Closes the drive housing of a hand cable cutter and keeps its toothed blade from lifting. Positions are from the blade's pivot, heights from the housing wall.
- Three posts with shoulders at 7.5 mm and 6.16 mm spigots, 2 mm high: (−85, 18.5), (−86.5, −20.5) and (−112.2, −17.7). An M4 button head screw, head 7.6 mm, goes down each.
- The handle's axle, 5.96 mm, comes through at (−96, −7.5) and pushes sideways with up to 3.6 kN.
- The blade has a ridge at 75 to 79 mm radius, 7.25 mm high, which slides underneath.
- Springs and pawls to be covered reach to x = −116 and y = −42.
- Keep out of the cable's space, a 29.5 mm radius about (−39, 0.5), and leave a thumb lever free above y = 30.
- Rain and grit; 10,000 a year.

A flat plate is enough, since the posts set the height. It is blanked from 2.28 mm C45 sheet, hardened and tempered, and blackened. The axle bears on its hole with 3.6 kN / (2.28 × 6 mm²) = 260 MPa.

Only two holes locate it: 6.2 mm on the upper post's spigot and 6.0 mm on the axle. These are ground after hardening. The other two are 6.4 mm, so that small errors in the posts' places don't stop the cover going on, and they need no grinding.

The plate lies 0.25 mm above the blade's ridge and so limits its lift. The outline stops about 2.5 mm short of the cable's space, ends near y = 25 below the thumb lever, and runs down past the springs. At least 2.5 mm of steel stays between each hole and the edge, more than the sheet's thickness, for clean piercing. The outer rim is rounded 0.45 mm for the hand.

The model, in FreeCAD:

```python
"""Cover. z = 0 is its underside, 7.5 mm above the housing wall."""

from math import cos, radians, sin

import FreeCAD as App
import Part
from FreeCAD import Vector


def polar(radius, angle):
    return Vector(radius * cos(radians(angle)), radius * sin(radians(angle)), 0)


def turned(v, angle):
    c, s = cos(radians(angle)), sin(radians(angle))
    return Vector(v.x * c - v.y * s, v.x * s + v.y * c, 0)


PRESS = 0.02
COVER_T = 2.28
COVER_ROUND = 0.45
COVER = [(-70.5, 25.5, 8), (-92, 25, 9), (-110, 12, 4), (-111.5, -10, 2), (-118, -11, 2), (-118, -51.5, 11), (-71.5, -25.5, 10)]
SEAT_D = 7.5
DOWEL_D = 6.2
DOWEL_CLEAR = 6.4  # the cover's holes for the two lower posts
SLEEVE_D = SEAT_D + PRESS
UPPER_SCREW = Vector(-85, 18.5, 0)
AXLE_AT, AXLE_D = Vector(-96, -7.5, 0), 6
HANDLE_ANGLE, SWING = -48, 44
THROW = 7.5
THROW_ANGLE = 18
CRANK_BOSS = 6
CRANK = polar(THROW, THROW_ANGLE)
HEEL = Vector(-15.5, -7.5, 0)  # closing stop
CRANK_AT = AXLE_AT + turned(CRANK, HANDLE_ANGLE)
KICK = polar(CRANK_BOSS + SLEEVE_D / 2, -72)
SCREWS = [UPPER_SCREW, CRANK_AT + KICK, AXLE_AT + turned(HEEL - Vector(0, SLEEVE_D / 2, 0), HANDLE_ANGLE + SWING)]


def plate(corners, thickness):
    """A plate from corners (x, y, radius)."""
    points = [Vector(x, y, 0) for x, y, _ in corners]
    outline = Part.makePolygon(points + points[:1])
    part = Part.Face(outline).extrude(Vector(0, 0, thickness))
    for x, y, radius in corners:
        middle = Vector(x, y, thickness / 2)
        edge = min(part.Edges, key=lambda e: e.CenterOfMass.distanceToPoint(middle))
        part = part.makeFillet(radius, [edge])
    return part


COVER_HOLES = [(UPPER_SCREW, DOWEL_D), (AXLE_AT, AXLE_D), *[(at, DOWEL_CLEAR) for at in SCREWS[1:]]]

cover = plate(COVER, COVER_T)
top = max(cover.Faces, key=lambda f: f.CenterOfMass.z)
cover = cover.makeFillet(COVER_ROUND, top.Edges)
for at, d in COVER_HOLES:
    cover = cover.cut(Part.makeCylinder(d / 2, COVER_T, at))

result = cover
Part.show(result)
```
